Design the front half of a toy robot's right upper arm, from shoulder to rigid elbow.

Datum: the shoulder's axis at the seam. A 13 mm spindle enters along the axis and ends in a tang on the seam: 4 mm thick, 22 tall, reaching 23 outboard, with 2.9 mm holes at 8 and 18. The torso's bearing ends 5 mm inboard. The armour clears a ball of 21 mm radius, centred 8 outboard and 2 up.

The elbow's centre is 33 outboard and 62 down. The forearm there has a hollow seat of 17.1 mm radius. Inside it two bosses, up to 8.2 mm across, face each other over a 4 mm gap; their axis runs sideways, 24.7 ahead of the elbow and 7.3 below. The forearm points 2° inward, so the gap's middle lies 0.9 inboard of the elbow there. Tests pull with 67 N in any direction at the grip, 68 mm ahead of the elbow and 40 below. The back half is reached from behind. Quantity: 50,000 yearly.

For the pull at the grip I grow a beam forward out of the elbow ball, for the forearm's bosses to clamp. It is an I-section: a 4 mm web fills their gap, and flanges above and below pass them with 0.3 mm to spare. Where it leaves the ball it is 13.1 mm tall and 12.5 wide. The pull acts 53 mm further out: 67 × 53/287 = 12 MPa upright, but 67 × 53/121 = 29 sideways, where the pull also twists the beam, to be tested. Ribs inside the ball back the web and the upper flange.

The rest is a 1.6 mm ABS moulding, parted at the seam, with a slide for the beam's sides. The ball has a 17 mm radius, 0.1 less than its seat. At the shoulder two bosses and two ribs press on the tang, so it can't rock, and screws come from behind. The shoulder ball, 20.5 mm in radius, is cut flat 4.7 mm inboard, 0.3 short of the bearing.

CAD program (build123d, mm):

```python
"""Upper arm front right."""

import math
from functools import cache
from itertools import accumulate
from build123d import *

WALL = 1.6
DRAFT = 1.5  # of the skins
RIB_DRAFT = 0.75  # of bosses, ribs and end walls
PIN_DRAFT = 0.6  # of pilot holes and journals
CORNER_R, ROOT_R = WALL / 2, WALL / 4  # inside corners between walls, and at the roots of ribs
REACH = 45  # further than any skin stands from its parting
SLIP = 0.2
PLAY = 0.3
LEAD_IN = 0.3
FRONT, BACK = -1, 1
PILOT_D, PILOT_DEPTH, CLEAR_D = 2.1, 22, 2.9
BOSS_D, WELL_D, WELL_BOSS_D = 5.4, 5.6, 8.2
SPIGOT_D, SPIGOT_H = 4.4, 1.2
SEAT, CLAMP_SEAT = 3, 3.8  # from the parting to the head of a screw, and of one that clamps a tang
TANG = 4  # thickness of whatever two bosses clamp between them
SHOULDER = Vector(62, 0, 250)
SHOULDER_NOSE_X = 57
ARM_ROWS = [(-60, 24, 42, 10, 14, 0.6), (-48, 21, 46, 14, 19, 0.6), (-33, 15, 48, 18, 20, 0.6), (-18, 10, 43, 19, 19, 0.6), (4, 6, 34, 17, 17, 0.6)]
ARM_ENDS = (2, "flat"), (16, "dome")
DELTOID_AT, DELTOID_R, ARM_FLAT_X = Vector(8, 0, 2), 20.5, SHOULDER_NOSE_X + PLAY - SHOULDER.X
BICEPS = (31.5, -32, 23, 36, 9, 10.3)  # x, z, wide, tall, depth of its foot, height
ELBOW_AT, ELBOW_R = Vector(33, 0, -62), 17
ARM_SCREWS = [(8, 0), (18, 0)], [(ELBOW_AT.X, ELBOW_AT.Z)]
FOREARM_DROP, FOREARM_IN = 30, 2
TONGUE_AT = (6, 25)  # its eye, in the forearm: up, along
TONGUE = [(-19, 7.5, 4.2, 6.7), (4.3, 4.5, 4.5, 6.35)]  # an I-beam, root and tip: from the eye, half the width, half the heights inside and over its flanges
SPINDLE_D = 13
TANG_W = 22
UPRIGHT = Plane(origin=(0, 0, 0), x_dir=(0, 0, 1), z_dir=(0, 1, 0))  # rows run up z, lie across x and are pulled along y
ON_BASE = (Align.CENTER, Align.CENTER, Align.MIN)


def slope(degrees):
    return math.tan(math.radians(degrees))


def between(rows, x):
    """The row at x, on smooth curves through the given rows."""
    k = max(0, min(len(rows) - 2, sum(r[0] <= x for r in rows) - 1))
    before, a, b, after = rows[max(k - 1, 0)], rows[k], rows[k + 1], rows[min(k + 2, len(rows) - 1)]
    h = b[0] - a[0]
    t = (x - a[0]) / h
    return [(1 + 2 * t) * (1 - t) ** 2 * p + t * t * (3 - 2 * t) * q + t * (1 - t) * h * ((1 - t) * (q - o) / (b[0] - before[0]) - t * (r - p) / (after[0] - a[0])) for o, p, q, r in zip(before, a, b, after)]


def stations(rows, wall, ends, count):
    """Rows at even steps along the outline, closed at the ends and moved in by the wall."""
    first, last = (r[0] + way * (wall if end else -bool(wall)) for r, way, end in zip((rows[0], rows[-1]), (1, -1), ends))
    fine = []
    for k in range(301):
        x = first + (last - first) * (1 - math.cos(k * math.pi / 300)) / 2
        row, on = between(rows, x), between(rows, x + 0.01)
        y0, y1, high = (row[i] + way * wall * math.hypot(1, (on[i] - row[i]) * 100) for i, way in ((1, 1), (2, -1), (3, -1)))
        y, wide = (y0 + y1) / 2, (y1 - y0) / 2
        for end, inside in zip(ends, (x - first, last - x)):
            if end and inside < (depth := end[0] - wall):
                f = math.sqrt(1 - (1 - inside / depth) ** 2 * (0.98 if end[1] == "dome" else 0.9))
                wide, high = (wide * f, high * f) if end[1] == "dome" else (wide - depth * (1 - f), high - depth * (1 - f))
        fine.append((x, y, wide, high, row[4]))
    run = [0, *accumulate(math.hypot(b[0] - a[0], max(abs(b[2] - a[2]), abs(b[3] - a[3]))) for a, b in zip(fine, fine[1:]))]
    return [between([(s, *r) for s, r in zip(run, fine)], run[-1] * k / (count - 1))[1:] for k in range(count)]


def half(rows, ends, side, wall=0.0, at=UPRIGHT, count=18, lean=RIB_DRAFT):
    """A smooth, drafted half body through rows, on one side of the parting. An end is (depth, "dome"), (edge radius, "flat") or None: open.
    With wall: the room inside it, which runs a little past the parting and any open end. lean: the draft of its last end."""
    rows = stations([(*r[:3], r[4 if side == BACK else 3], r[-1 if side == BACK else 5]) for r in rows], wall, ends, count)
    sections = []
    for k, (x, y, wide, high, full) in enumerate(rows):
        a, b, part = rows[max(k - 1, 0)], rows[min(k + 1, count - 1)], (x - rows[0][0]) / (rows[-1][0] - rows[0][0])
        steep = min(math.hypot(1, (abs(b[1] - a[1]) + abs(b[2] - a[2])) / (b[0] - a[0])), 3)
        top, tilt = wide - slope(DRAFT) * steep * high, slope(RIB_DRAFT) * (1 - part) - slope(lean) * part
        quarter = [(wide, -0.5 * bool(wall)), (wide + (top - wide) * full, high * full), (top * full * 0.98, high)]
        poles = [at.from_local_coords((x + tilt * h, y + w, side * h)) for w, h in quarter + [(-w, h) for w, h in quarter[::-1]]]
        sections.append(Wire([Edge.make_bspline(poles, [0, 0, 0, 0, 1, 1, 2, 2, 2, 2], 3), Edge.make_line(poles[-1], poles[0])]))
    return Solid.make_loft(sections)


def blister(x, z, wide, tall, base, high, side=FRONT):
    """Half an ellipsoid, whose foot lies at depth base inside a skin."""
    with BuildPart() as dome:
        Sphere(1, arc_size1=0, align=ON_BASE)
        scale(by=(wide / 2, tall / 2, high), about=(0, 0, 0))
    return Plane(origin=(x, side * base, z), x_dir=(1, 0, 0), z_dir=(0, side, 0)) * dome.solid()


def ball(centre, radius, side):
    """Half a ball on one side of the parting."""
    return Solid.make_sphere(radius, Plane(origin=centre, x_dir=(0, 0, 1), z_dir=(0, side, 0)), 0, 90)


def outline(corners):
    """A face from its corners (x, y) or (x, y, radius); a radius gives way where the sides are too short for it."""
    if sum(a[0] * b[1] - a[1] * b[0] for a, b in zip(corners, [*corners[1:], corners[0]])) < 0:
        corners = corners[::-1]
    points, turns = [Vector(*c[:2]) for c in corners], []
    for k, (corner, at) in enumerate(zip(corners, points)):
        back, on = points[k - 1] - at, points[(k + 1) % len(points)] - at
        angle = math.radians(back.get_angle(on)) / 2
        if len(corner) == 3 and angle < 1.565:
            run = min(corner[2] / math.tan(angle), *(side.length * (0.49 if len(corners[(k + way) % len(points)]) == 3 else 0.9) for side, way in ((back, -1), (on, 1))))
            back, on = back.normalized(), on.normalized()
            turns.append((at + back * run, at + (back + on).normalized() * run * (1 - math.sin(angle)) / math.cos(angle), at + on * run))
        elif angle < 1.5707:
            turns.append((at,))
    edges = [edge for before, turn in zip([turns[-1], *turns], turns) for edge in (Edge.make_line(before[-1], turn[0]), *([Edge.make_three_point_arc(*turn)] if turn[1:] else []))]
    return Face(Wire(edges))


def symmetric(corners):
    """The corners of a whole outline from those of its +x half."""
    return [*corners, *((-c[0], *c[1:]) for c in reversed(corners) if c[0])]


def rib(x0, x1, y0, y1, z0, z1, draft=RIB_DRAFT):
    """A block that has these sizes at y0 and grows by its draft toward y1."""
    way, grow, wide, tall = math.copysign(1, y1 - y0), abs(y1 - y0) * slope(draft), abs(x1 - x0), abs(z1 - z0)
    base = Plane(origin=(min(x0, x1), y0, min(z0, z1) if way > 0 else max(z0, z1)), x_dir=(1, 0, 0), z_dir=(0, 0, way))
    return Solid.make_wedge(wide, abs(y1 - y0), tall, -grow, -grow, wide + grow, tall + grow, base)


def rod(start, end, d, draft=0.0):
    """A round body that has the diameter d at start and grows by its draft toward end."""
    way = Vector(end) - Vector(start)
    base = Plane(origin=start, z_dir=way)
    return Solid.make_cone(d / 2, d / 2 + way.length * slope(draft), way.length, base) if draft else Solid.make_cylinder(d / 2, way.length, base)


def funnel(mouth, way, d, lead=LEAD_IN):
    """The lead-in of a hole of diameter d that runs from its mouth along way."""
    return Solid.make_cone(d / 2 + lead, d / 2 - SLIP, lead + SLIP, Plane(origin=mouth, z_dir=way))


def cradle(x0, x1, z, d):
    """A bore along x in the seam, with a lead-in at the edges of each half."""
    with BuildPart() as bore:
        with BuildSketch(Plane.YZ.offset(x0)):
            with Locations((0, z)):
                Circle(d / 2)
                add(outline(symmetric([(0, d / 2 + LEAD_IN), (2 * LEAD_IN, d / 2 - LEAD_IN), (2 * LEAD_IN, LEAD_IN - d / 2), (0, -d / 2 - LEAD_IN)])))
        extrude(amount=x1 - x0)
    return bore.solid()


def floor_of(room, way):
    return room.faces().sort_by(Axis((0, 0, 0), way))[-1]


def coved(room, way):
    """A room with the corners rounded between its walls and its floor, which lies furthest along way."""
    return room.solid().fillet(CORNER_R, off_parting(floor_of(room, way).edges()))


def off_parting(edges):
    return edges.filter_by(lambda edge: abs(edge.center().Y) > 1)


def depth_of(skin, x, z):
    """How far a skin stands from the parting at x, z."""
    return max(abs(point.Y) for point, _ in skin.find_intersection_points(Axis((x, 0, z), (0, 1, 0))))


def bosses(side, places, gap=0.0):
    """Screw bosses of a half shell: slim in front, wide enough for the head's well behind. gap: what the two clamp between them."""
    return [rod((x, side * (gap / 2 or -1), z), (x, side * REACH, z), BOSS_D if side == FRONT else WELL_BOSS_D, RIB_DRAFT) for x, z in places]


def spigots(places):
    """The front bosses reach into the rear ones and locate the halves."""
    return [facing((x, -1, z), (0, 1, 0)) * pin(SPIGOT_D, SPIGOT_H + 1, LEAD_IN) for x, z in places]


def screw_holes(side, places, skin, gap=0.0):
    """In front the pilot holes, cored to near the skin; behind the wells, the clearance holes and the spigots' seats."""
    if side == FRONT:
        return [rod((x, 0 if gap else SPIGOT_H, z), (x, -min(depth_of(skin, x, z) - 2 * WALL, PILOT_DEPTH), z), PILOT_D, -PIN_DRAFT) for x, z in places]
    seat = CLAMP_SEAT if gap else SEAT
    seats = [] if gap else [hole for x, z in places for hole in (rod((x, -1, z), (x, SPIGOT_H, z), SPIGOT_D + SLIP), funnel((x, 0, z), (0, 1, 0), SPIGOT_D + SLIP))]
    return [hole for x, z in places for hole in (rod((x, seat, z), (x, REACH, z), WELL_D, RIB_DRAFT), rod((x, -1, z), (x, seat, z), CLEAR_D))] + seats


FOREARM_WAY = Vector(-math.sin(math.radians(FOREARM_IN)), -math.cos(math.radians(FOREARM_IN)), -slope(FOREARM_DROP)).normalized()
FOREARM_ACROSS = Vector(-math.cos(math.radians(FOREARM_IN)), math.sin(math.radians(FOREARM_IN)), 0)
FOREARM_FRAME = Plane(origin=ELBOW_AT, x_dir=FOREARM_ACROSS.cross(FOREARM_WAY), z_dir=FOREARM_WAY)  # x up, y toward the body, z toward the hand
TONGUE_EYE = FOREARM_FRAME.from_local_coords((TONGUE_AT[0], 0, TONGUE_AT[1]))
TONGUE_FRAME = Plane(origin=TONGUE_EYE, x_dir=(FOREARM_WAY.X, FOREARM_WAY.Y, 0), z_dir=FOREARM_ACROSS)


@cache
def arm_skin(side, wall=0.0):
    """With wall: the room inside."""
    with BuildPart() as skin:
        add(half(ARM_ROWS, ARM_ENDS, side, wall))
        add([ball(at - (0, side * 0.5 * bool(wall), 0), r - wall + 0.2 * bool(wall), side) for at, r in ((DELTOID_AT, DELTOID_R), (ELBOW_AT, ELBOW_R))])
        fillet(off_parting(skin.edges(Select.NEW)), CORNER_R + wall)
        if side == FRONT:
            x, z, wide, tall, foot, high = BICEPS
            add(blister(x, z, wide - 2 * wall, tall - 2 * wall, foot, high - wall))
        add(rib(-REACH, ARM_FLAT_X + wall, -side, side * REACH, -REACH, REACH), mode=Mode.SUBTRACT)
    return skin.part


def spindle_bore():
    return cradle(ARM_FLAT_X - 1, ARM_FLAT_X + 2 * WALL, 0, SPINDLE_D + 0.1)


def tongue_eye(d):
    return rod(TONGUE_EYE + (TANG, 0, 0), TONGUE_EYE - (TANG, 0, 0), d, RIB_DRAFT)


def tongue():
    """The beam that the forearm is screwed to: its bosses clamp the web between the flanges."""
    with BuildPart() as beam:
        for along, wide, inside, over in TONGUE:
            with BuildSketch(Plane(origin=TONGUE_FRAME.from_local_coords((along, 0, 0)), x_dir=TONGUE_FRAME.z_dir, z_dir=TONGUE_FRAME.x_dir)):
                add(outline(symmetric([(wide, over), (wide, inside + 0.1), (TANG / 2, inside), (TANG / 2, -inside), (wide, -inside - 0.1), (wide, -over)])))
        loft(ruled=True)
        add([ball(ELBOW_AT, ELBOW_R - WALL / 2, FRONT), tongue_eye(CLEAR_D + PLAY)], mode=Mode.SUBTRACT)
    return beam.part


def upper_arm_half(side):
    at_shoulder, at_elbow = ARM_SCREWS
    ribs = [rib(x - 0.8, x + 0.8, side * TANG / 2, side * REACH, -TANG_W / 2, TANG_W / 2) for x, _ in at_shoulder]  # bear on the spindle's tang
    if side == FRONT:  # back the tongue's web and its upper flange
        flange = TONGUE_EYE.Z + TONGUE[0][2]
        ribs += [rib(ELBOW_AT.X - 1, ELBOW_AT.X + 1, 1, -REACH, ELBOW_AT.Z - ELBOW_R, ELBOW_AT.Z), rib(ELBOW_AT.X - ELBOW_R, ELBOW_AT.X + ELBOW_R, 1, -REACH, flange + 0.5, flange + 0.5 + WALL)]
    with BuildPart() as room:
        add(coved(arm_skin(side, WALL), (-1, 0, 0)))
        add([*bosses(side, at_shoulder, TANG), *bosses(side, at_elbow), *ribs], mode=Mode.SUBTRACT)
        roots = room.edges(Select.NEW).filter_by(lambda edge: side * edge.center().Y > TANG)
    with BuildPart() as arm:
        add(arm_skin(side))
        add([*(pocket.fillet(ROOT_R, [edge for edge in pocket.edges() if edge in roots]) for pocket in room.solids()), spindle_bore()], mode=Mode.SUBTRACT)
        if side == FRONT:
            add([*spigots(at_elbow), tongue()])
        add(screw_holes(side, at_shoulder, arm_skin(side), TANG) + screw_holes(side, at_elbow, arm_skin(side)), mode=Mode.SUBTRACT)
    return arm.part


@cache
def make_upper_arm_front_left():
    return upper_arm_half(FRONT)


def pin(d, length, lead):
    with BuildPart() as part:
        Cylinder(d / 2, length, align=ON_BASE)
        chamfer(part.edges().filter_by(GeomType.CIRCLE), lead)
    return part.part


def facing(at, way):
    return Plane(origin=at, x_dir=(0, 1, 0) if way[0] else (1, 0, 0), z_dir=way).location


piece = make_upper_arm_front_left()

with BuildPart() as twin:
    add(mirror(piece, Plane.YZ, mode=Mode.PRIVATE))

result = twin.part
```
